On a pipetting robot's deck, a base must carry a lift-off reagent trough, 138 by 96 mm, with its underside no more than 90 mm up. The datum is the deck, midway between two posts 49 mm apart, 4.5 across, 5.5 high and tapped M3; the trough's front edge lies 3.5 mm in front of them. Two quick couplings stand 25 mm behind the posts and 36.5 to either side, seated 28.5 mm below the trough, each with an M10x1 shank 18 long, a flat 4.3 from its axis to the rear and a 13 mm lock nut fitted from below by socket; a 5 mm pin for the trough stands 116.5 behind. Two tubes, 3 and 4.8 mm, reach the couplings from one side, fingers must get under the trough's front, buffers drip on it, and lifting pulls up to 45 N at the couplings; 150 a year.

Acetal stands buffers and mills cleanly, and 150 a year don't pay for a mould, so I mill the base from a black block.

The rear is 76 mm high with its 2 mm raised land, on which the trough rests. The front step is 28.5 lower, at 47.5, for couplings and fingers. Wells of 19.5 mm from below admit the socket and leave 7.5 mm of material to clamp. The shank holes have a flat, so the couplings cannot turn. A hollow 31 mm high and a notch in one side take the tubes.

Sockets 4.6 mm wide and 6 deep drop over the posts, and M3 screws reach them through a pocket in the front. They sit only 3.5 mm from the front edge, so a 45 N pull pries on them: 45 × 28.5 / 3.5 / 2 = 183 N each, or 12 MPa under the heads, which acetal bears.

The part in build123d (millimetres):

```python
"""Base. The origin is the front corner on the notch's side, at the deck; x runs to the rear, y across and z up. The datum midway between the posts lies at (3.5, 48, 0)."""

from collections import namedtuple
from build123d import *

DOWN = (0, 0, -1)
BACK = (0, 1, 0)
HANGING = (Align.CENTER, Align.CENTER, Align.MAX)
Thread = namedtuple("Thread", "d pitch core clear")
M3 = Thread(3, 0.5, 2.5, 3.4)
LEAD_IN = 0.4
DECK_L, DECK_W, DECK_R, DECK_EDGE = 138, 96, 5, 0.5
STEP_U, STEP_H, STEP_CHAMFER, BASE_H, LAND_H, LAND_INSET = 40, 47.5, 2.5, 74, 2, 8
POCKET_V, POCKET_Z, POCKET_DEPTH, POCKET_R, FLOOR_R = (10, 86), (10.5, 36), 10, 6, 3
DECK_SCREWS = [(3.5, DECK_W / 2 + k * 24.5) for k in (-1, 1)]
DECK_SOCKET = (4.6, 6)  # over the robot deck's two tapped posts, 4.5 across and 5.5 high, onto which the screws draw the base down
NOTCH_U, NOTCH_H, BASE_WALL = (102.5, 123), 20.5, 12
DRAIN_AT, FILL_AT = [(28.5, DECK_W / 2 + k * 36.5) for k in (-1, 1)]
HOLLOW_H, NUT_WELL_D, NUT_WELL_H = 31, 19.5, 40  # a 13 mm socket reaches each coupling's lock nut
SHANK_FLAT = 4.3
SHANK_HOLE = 10.2
SHANK_PLAY = 0.05
HOLLOW = [(18, 4, 5), (39, 4, 5), (39, BASE_WALL, 2), (130, BASE_WALL, 5), (130, DECK_W - BASE_WALL, 5), (39, DECK_W - BASE_WALL, 2), (39, DECK_W - 4, 5), (18, DECK_W - 4, 5)]
LOCATOR_AT = (120, DECK_W / 2)
LOCATOR_D = 5
LOCATOR_DEPTH = 10
TROUGH_Z = BASE_H + LAND_H


def facing(way, points):
    """A place at each point, with its z axis along way."""
    return [Plane(origin=p, z_dir=way).location for p in points]


def span(values):
    return values[1] - values[0]


def middle(values):
    return (values[0] + values[1]) / 2


def bore(d, depth):
    Cylinder(d / 2, depth, align=HANGING, mode=Mode.SUBTRACT)


def sink(d, mouth):
    Cone(d / 2, mouth / 2, (mouth - d) / 2, align=HANGING, mode=Mode.SUBTRACT)


def seat(d, depth):
    """A fitting bore with its lead-in."""
    bore(d, depth)
    sink(d, d + 2 * LEAD_IN)


def dowel_hole(d, depth):
    """A blind reamed hole, with the drill running on under it."""
    seat(d, depth)
    bore(d - 0.2, depth + 1)


def plate(plane, us, vs, radius=0):
    """A rectangle from us[0] to us[1] and vs[0] to vs[1]."""
    with BuildSketch(plane) as sketch:
        with Locations((middle(us), middle(vs))):
            RectangleRounded(span(us), span(vs), radius) if radius else Rectangle(span(us), span(vs))
    return sketch.sketch


def outline(plane, corners):
    """A polygon through corners (u, v, radius)."""
    with BuildSketch(plane) as sketch:
        Polygon(*[c[:2] for c in corners], align=None)
        for u, v, radius in corners:
            fillet(sketch.vertices().sort_by_distance((u, v, 0))[0], radius)
    return sketch.sketch


with BuildPart() as part:
    extrude(plate(Plane.XY, (0, DECK_L), (0, DECK_W), DECK_R), STEP_H)
    extrude(plate(Plane.XY, (STEP_U, DECK_L), (0, DECK_W), DECK_R), BASE_H)
    chamfer(part.faces().sort_by(Axis.Z)[-1].edges(), DECK_EDGE)
    extrude(plate(Plane.XY.offset(BASE_H), (STEP_U + LAND_INSET, DECK_L - LAND_INSET), (LAND_INSET, DECK_W - LAND_INSET), DECK_R), LAND_H)
    with BuildSketch(Plane.XZ):
        Polygon((0, STEP_H - STEP_CHAMFER), (STEP_CHAMFER, STEP_H), (0, STEP_H), align=None)
    extrude(amount=DECK_W, dir=BACK, mode=Mode.SUBTRACT)
    with BuildPart(mode=Mode.SUBTRACT) as pocket:
        extrude(plate(Plane.YZ, POCKET_V, POCKET_Z, POCKET_R), POCKET_DEPTH)
        fillet(pocket.faces().sort_by(Axis.X)[-1].edges(), FLOOR_R)
    extrude(outline(Plane.XY, HOLLOW), HOLLOW_H, mode=Mode.SUBTRACT)
    extrude(plate(Plane.XY, NOTCH_U, (0, BASE_WALL)), NOTCH_H, mode=Mode.SUBTRACT)
    with Locations(*facing(DOWN, [(*DRAIN_AT, 0), (*FILL_AT, 0)])):
        bore(NUT_WELL_D, NUT_WELL_H)
    with BuildSketch(mode=Mode.PRIVATE) as shank_hole:
        Circle(SHANK_HOLE / 2)
        split(bisect_by=Plane.YZ.offset(SHANK_FLAT + SHANK_PLAY), keep=Keep.BOTTOM)
        fillet(shank_hole.vertices().filter_by_position(Axis.X, SHANK_FLAT, SHANK_HOLE), 2)
    with BuildSketch():
        with Locations(DRAIN_AT, FILL_AT):
            add(shank_hole.sketch)
    extrude(amount=STEP_H, mode=Mode.SUBTRACT)
    with Locations(*[(u, v, POCKET_Z[0]) for u, v in DECK_SCREWS]):
        bore(M3.clear, POCKET_Z[0])
    with Locations(*facing(DOWN, [(u, v, 0) for u, v in DECK_SCREWS])):
        seat(*DECK_SOCKET)
    with Locations((*LOCATOR_AT, TROUGH_Z)):
        dowel_hole(LOCATOR_D - 0.03, LOCATOR_DEPTH)

result = part.part
```
